A thumb lever keeps a nail clipper shut in the drawer. It lies on the back of one blade and catches the other blade's heel. Datum: its pivot axis, x outward, y toward the jaws.

- Journal: 5.2 diameter, 2.07 long, shared with a wave washer 0.55 high that presses with 27 N.
- Heel: rounded, radius 1.2. Its centre is at (0.2, 12.8) with the handles squeezed, and should rest at (-0.4, 11.9) when locked. It then pushes with 95 N toward the pivot axis.
- Unlocked, the heel swings on a 16.3 radius about (-13.5, 21.6) and must pass freely.
- The handle's edge is about 9 outward of the axis. A wall in the handle, running outward from (3, -0.3) and falling 7.6°, is the rest position.

The thumb should move it with a few newtons. Damp use; 200,000 a year.

A flat piece can do all of this, so it is blanked and pierced from 304 sheet in one stroke and tumbled smooth. At 1.52 mm thick it fills what the washer leaves of the journal.

The nose has a notch of 1.3 mm radius between two horns, for the 1.2 mm heel. At rest it lies to one side of the heel's path. Turned up by 35°, it sits under the heel, and the push runs through the journal, so it has no leverage to open the lock. The horns keep the heel from sliding off.

The tab reaches 21 mm from the axis, about 12 mm past the handle's edge, where the thumb finds it. Its lower side lies along the handle's wall at rest.

The hub is 10 mm across with a 5.4 mm hole. Friction is about 27 x 0.2 x 3.6 x 2 = 39 N mm, or a little over 2 N at the tab.

CAD program (FreeCAD, mm):

```python
"""Lock lever."""

import math

import FreeCAD as App
import Part
from FreeCAD import Vector

PUNCH_PLAY = 0.2
LOCK_T, LOCK_HUB, LOCK_BLEND = 1.52, 10, 1
CATCH = [(-4, 2, 0), (3.3, 10.8, 1), (5.1, 10, 0.8), (6, 8.5, 1.3), (7.8, 9.1, 0.8), (9.6, 7.8, 1.5)]  # two horns, and the notch for the rear heel
TAB = [(10.9, 6, 2), (16, 7.1, 10), (21.2, 4.9, 4), (21, -2.7, 4), (3, -0.3, 0)]
JOURNAL_D = 5.2


def rounded(corners, sharp):
    """A plate through corners (x, y, radius), with the corner sharp left unrounded."""
    points = [Vector(x, y, 0) for x, y, _ in corners]
    plate = Part.Face(Part.makePolygon(points + points[:1])).extrude(Vector(0, 0, LOCK_T))
    for corner in corners:
        x, y, radius = corner
        if radius and corner != sharp:
            middle = Vector(x, y, LOCK_T / 2)
            edge = min(plate.Edges, key=lambda e: e.CenterOfMass.distanceToPoint(middle))
            plate = plate.makeFillet(radius, [edge])
    return plate


def on_hub(edge):
    center = edge.CenterOfMass
    return abs(math.hypot(center.x, center.y) - LOCK_HUB / 2) < 0.01


# the two roundings at the tab's tip run into each other, so each is made on its own plate
lever = rounded(CATCH + TAB, TAB[1]).common(rounded(CATCH + TAB, TAB[2])).removeSplitter()
lever = lever.fuse(Part.makeCylinder(LOCK_HUB / 2, LOCK_T)).removeSplitter().Solids[0]
upright = [e for e in lever.Edges if e.BoundBox.ZLength > LOCK_T / 2]
lever = lever.makeFillet(LOCK_BLEND, [e for e in upright if on_hub(e)])

result = lever.cut(Part.makeCylinder((JOURNAL_D + PUNCH_PLAY) / 2, LOCK_T + 2, Vector(0, 0, -1)))
Part.show(result)
```
